A small gearmotor turns an oil valve in a knee damper; this piece joins them and stops the valve at both ends of 120 degrees. Heights are from the motor mount's face. The motor's 3 mm shaft, flat 1 mm from centre, ends at 3.7 mm. The valve's 2 mm stem, flat 0.7 mm from centre on the same side, begins at 5.7 and leaves through the chamber's roof at 10. The chamber is 9.4 mm across, and its wall has a notch up to 1.9 mm high, open to an 11.5 mm bore, whose sides are the stops: each runs parallel to a radius, 1.2 mm outside it, and these two radii are 120 degrees apart. A return spring of 7.2 mm inside diameter surrounds the joint; its 0.6 mm wire end points down at 4.03 mm radius, opposite the flats, and must be held. Peak torque is 60 N mm, and lost motion spoils the control. 400 a year.

One piece can be coupling, stop and spring anchor. It is a 6 mm barrel, 9.4 mm long, that fits inside the spring, with an arm at its lower end that reaches 5.4 mm from the axis, into the notch. At 60 N mm the arm meets its stop with about 12 N, so 2.4 × 1.2 mm of brass is ample. Its root has 1.6 mm blends, and it clears the notch by 0.3 mm below and 0.4 above.

Two D-shaped bores meet inside: 3.04 mm for the motor, then 2.04 mm for the stem. Both are broached from the arm's end, the smaller one right through, so the flats line up. The stem is bonded in. The motor's shaft only slides in, so the motor can be changed.

That fit has play, but the spring's end sits in a 0.7 mm hole in the arm and always pulls one way, which keeps the flat on one side. Brass C360 mills and broaches cleanly at this size.

The part in build123d (millimetres):

```python
"""Valve coupler. z = 0 lies 4.5 mm below the motor mount's face; the motor's shaft enters from below."""

import math
from build123d import *

RUN = 0.04
STEM_D = 2
STEM_FLAT = 0.7
COUPLER_D = 6
COUPLER_Z = 4.8
COUPLER_STEP = 8.5
COUPLER_TOP = 14.2
ARM_W = 2.4
ARM_L = 5.4
ARM_T = 1.2
RETURN_R = 3.9
RETURN_BEND_R = 1
LEG_HOLE_D = 0.7
MOTOR_SHAFT_D = 3
MOTOR_FLAT = 1
Z = Vector(0, 0, 1)
ON_BASE = (Align.CENTER, Align.CENTER, Align.MIN)


def hole(at, along, d, depth, lead=0):
    """A flat-bottomed hole in the piece being built, with a lead-in at its mouth."""
    with Locations(Plane(at, z_dir=along)):
        Cylinder(d / 2, depth, align=ON_BASE, mode=Mode.SUBTRACT)
        if lead:
            Cone(d / 2 + lead, d / 2 - lead, 2 * lead, align=ON_BASE, mode=Mode.SUBTRACT)


LEG_R = math.hypot(RETURN_R, RETURN_BEND_R)


def d_bore_sketch(d, flat):
    with BuildSketch() as bore:
        Circle((d + RUN) / 2)
        with Locations((0, -flat - RUN / 2)):
            Rectangle(2 * d, d, align=(Align.CENTER, Align.MAX), mode=Mode.SUBTRACT)
    return bore.sketch


def arm_sketch():
    with BuildSketch() as arm:
        Circle(COUPLER_D / 2)
        Rectangle(ARM_W, ARM_L, align=(Align.CENTER, Align.MIN))
        fillet(arm.vertices().filter_by_position(Axis.Y, 1, COUPLER_D / 2), 1.6)
    return arm.sketch


# Bonded on the valve's stem. The return spring pulls at its arm, and so keeps the motor's flat and gears on one flank: there is no lost motion.
with BuildPart() as coupler:
    extrude(Plane.XY.offset(COUPLER_Z) * arm_sketch(), ARM_T)
    with Locations((0, 0, COUPLER_Z)):
        Cylinder(COUPLER_D / 2, COUPLER_TOP - COUPLER_Z, align=ON_BASE)
    extrude(d_bore_sketch(MOTOR_SHAFT_D, MOTOR_FLAT), COUPLER_STEP, mode=Mode.SUBTRACT)
    extrude(d_bore_sketch(STEM_D, STEM_FLAT), COUPLER_TOP, mode=Mode.SUBTRACT)
    hole((0, LEG_R, COUPLER_Z), Z, LEG_HOLE_D, ARM_T)

result = coupler.part
```
